On the right side of a robot's shoulder, a hollow stub axle fixed in a cheek carries the swinging upper arm, with up to 1.1 kN across it in normal work. The cheek's outer face has a 92.5 mm recess 5 mm deep, whose floor is the axle's seat (z = 0, inward positive), with a 75.3 mm bore and six M4 threads on an 84 mm circle; the arm brings a lip seal for a 75 mm shaft at z = 10 to 15 and a 70 x 90 x 10 mm ball bearing at z = 15 to 25, already pressed into it, with a wave washer 1.6 mm high when fitted against the bearing's near face. A 40 mm motor encoder reaches out to z = 13 on the same axis, and two layers of cables, 5.5 and 4 mm thick, must pass between it and the axle, which is pushed in from outside; make 800 a year.

The cables decide the bore. At 63 mm it leaves 11.5 mm round the encoder, enough for both layers. The journal for the 70 mm bearing then has a 3.5 mm wall. That is ample: 1.1 kN acts 6.6 mm from the journal's shoulder and bends it with under 1 MPa.

The axle is turned from C45 and blackened. Spigot, journal and shoulder come from one chucking, so seal and bearing run true to each other. The 75 mm spigot is the seal's track and ends at z = 13.4, where its shoulder backs the wave washer. The journal is 0.02 mm under the bearing's bore, so it slides in by hand.

In the cheek the spigot has 0.34 mm of play. The bearing centres the axle first, and the six screws then clamp its 92 mm flange. The flange is 4 mm thick and lies within the recess.

The part in FreeCAD (millimetres):

```python
"""J2 trunnion. Here z points outward, so the brief's depths are negative."""

import math
import FreeCAD as App
import Part
from FreeCAD import Vector

LEAD = 0.5
PLAY = 0.04
SLIDING = 0.02
CLEAR = {3: 3.4, 4: 4.5, 5: 5.5, 6: 6.6, 8: 9, 10: 11}

# A hollow stub axle. Its flange bears at z = 0 and its spigot points down.
bore = 63
spigot, length = 75, 15  # diameter, and how far the bearing lies from the flange
flange, thick = 92, 4  # diameter, thickness
count, pcd, m = 6, 84, 4  # a bolt circle: how many, on what diameter, which metric thread
seat, width = 70, 10  # the bearing's bore and width
washer = 1.6  # the wave washer or shim between its shoulder and the bearing


def polar(r, angle):
    return r * math.cos(math.radians(angle)), r * math.sin(math.radians(angle))


def half_section(corners):
    """The section of a turned piece from (diameter, z) corners; a third number chamfers that corner."""
    points = chamfered(corners)
    return Part.Face(Part.makePolygon(points + points[:1]))


def chamfered(corners):
    points = []
    for before, corner, after in zip(corners[-1:] + corners[:-1], corners, corners[1:] + corners[:1]):
        here = Vector(corner[0] / 2, 0, corner[1])
        if len(corner) > 2:
            for p in (before, after):
                along = (Vector(p[0] / 2, 0, p[1]) - here).normalize()
                points.append(here + along * corner[2])
        else:
            points.append(here)
    return points


# Its journal slides into the bearing, whose outer ring is pressed into the link.
shoulder, end = washer - length, -length - width
section = half_section([
    (bore, thick, 1),
    (bore, end, LEAD),
    (seat - SLIDING, end, LEAD),
    (seat - SLIDING, shoulder),
    (spigot - PLAY, shoulder, LEAD),
    (spigot - PLAY, 0),
    (flange, 0, 0.3),
    (flange, thick, 0.3),
])
piece = section.revolve(Vector(0, 0, 0), Vector(0, 0, 1), 360)

# flange screws
holes = []
for k in range(count):
    x, y = polar(pcd / 2, 360 * k / count)
    holes.append(Part.makeCylinder(CLEAR[m] / 2, thick + 2, Vector(x, y, -1)))

result = piece.cut(holes)
Part.show(result)
```
